- The last gear of a side-brush drive in a floor robot, which also has to turn the brush below the gearbox.
- Datum: gearbox floor on the brush axis; heights upward.
- Driven by a nylon pinion of 12 teeth, module 0.5, shift +0.3, at 13 mm centre distance, teeth from 0.2 to 3.9 mm. Ratio 3.33. Another gear comes within 1.2 mm of the axis from 3.9 mm up.
- Bearing: a plain nylon bore from 0 to −7.6 mm, 7.25 mm wide at the top and 7.1 mm at the bottom.
- Brush: hard core with its top at −7.9 mm, a 4.9 mm square socket 3 mm deep, then a 1.5 mm web. A 2.2 x 6.5 mm thread-forming screw comes from below, its head under the web. Owners change brushes.
- 142 rpm; up to 0.1 N m in a jam. Dust and hair below.
- Yearly need: 100,000.

Gear, shaft and brush seat share one axis and little height, so I mould them as one piece. Acetal suits all three jobs: it slides well in the nylon bore, runs well against a nylon pinion, and takes a thread-forming screw.

The ratio gives 40 teeth of module 0.5, shifted −0.3 to match the pinion. They are 2.8 mm wide and end 0.7 mm under the gear that sweeps above. A shoulder 10 mm across sits beneath them and runs on the box floor.

The journal starts at 7.05 mm and tapers slightly, like the bore, so about 0.2 mm of play remains along its length. Below it a 4.8 mm square enters the brush. In a jam its twisting stress is about 100 / (0.208 × 4.8³) = 4 MPa. The 1.7 mm pilot gives the screw 5 mm of thread.

From above, a 3.4 mm hollow leaves the wall of the journal's upper part at about 1.8 mm, since a solid 7 mm shaft would shrink out of round.

The part in CadQuery (millimetres):

```python
"""Brush shaft gear. Its axis is z, upward; the gearbox floor, the brief's datum, lies at z = 17.6."""

from math import acos, cos, degrees, pi, radians, sin, tan
import cadquery as cq

DRAFT = 0.7
H_FLANGE = 10
S_PILOT = 1.7
SHIFT, BACKLASH = 0.3, 0.06
BRUSH_STAGES = ((0.5, 12, 46), (0.5, 12, 46), (0.5, 12, 40))  # 49 to 1
H_BOX = 16
H_SHAFT_GEAR = 20.8


def polar(r, angle):
    return r * cos(radians(angle)), r * sin(radians(angle))


def level(z):
    return cq.Workplane("XY", origin=(0, 0, z))


def teeth(module, count, shift, z0, z1):
    """Involute spur teeth of 20 degrees, one of them on +x."""
    pitch = module * count / 2
    base, tip, root = pitch * cos(radians(20)), pitch + module * (0.95 + shift), pitch - module * (1.3 - shift)

    def involute(r):
        return degrees(tan(acos(base / r)) - acos(base / r))

    def half(r):
        thickness = module * (pi / 2 + 2 * shift * tan(radians(20))) - BACKLASH
        return degrees(thickness / (2 * pitch)) + involute(pitch) - involute(max(r, base))

    def flank(r, side, k):
        return polar(r, 360 * k / count + side * half(r))

    middle = base + 0.4 * (tip - base)
    outline = level(z0).moveTo(*flank(root, -1, 0))
    for k in range(count):
        if k > 0:
            outline = outline.lineTo(*flank(root, -1, k))
        outline = (
            outline.lineTo(*flank(base, -1, k))
            .threePointArc(flank(middle, -1, k), flank(tip, -1, k))
            .lineTo(*flank(tip, 1, k))
            .threePointArc(flank(middle, 1, k), flank(base, 1, k))
            .lineTo(*flank(root, 1, k))
        )
    return outline.close().extrude(z1 - z0)


def post(d, z0, z1, draft=DRAFT):
    """A round post from z0 to z1, narrowing toward z1 by the draft."""
    end = d / 2 - abs(z1 - z0) * tan(radians(draft))
    return (
        cq.Workplane("XZ")
        .polyline([(0, z0), (d / 2, z0), (end, z1), (0, z1)])
        .close()
        .revolve(360, (0, 0), (0, 1))
    )


def make_brush_shaft_gear():
    module, _, count = BRUSH_STAGES[2]
    gear = teeth(module, count, -SHIFT, 18, H_SHAFT_GEAR)
    collar = level(H_BOX + 1.7).circle(5).extrude(18 - (H_BOX + 1.7))
    shaft = post(7.05, 18, H_FLANGE - 0.3, draft=0.5)
    square = level(6.7).rect(4.8, 4.8).extrude(H_FLANGE - 6.7).edges("|Z").fillet(0.6)
    return (
        gear.union(collar)
        .union(shaft)
        .union(square)
        .cut(post(3.4, H_SHAFT_GEAR, 14.5))
        .cut(level(6).circle(S_PILOT / 2).extrude(13 - 6))
    )


result = make_brush_shaft_gear()
```
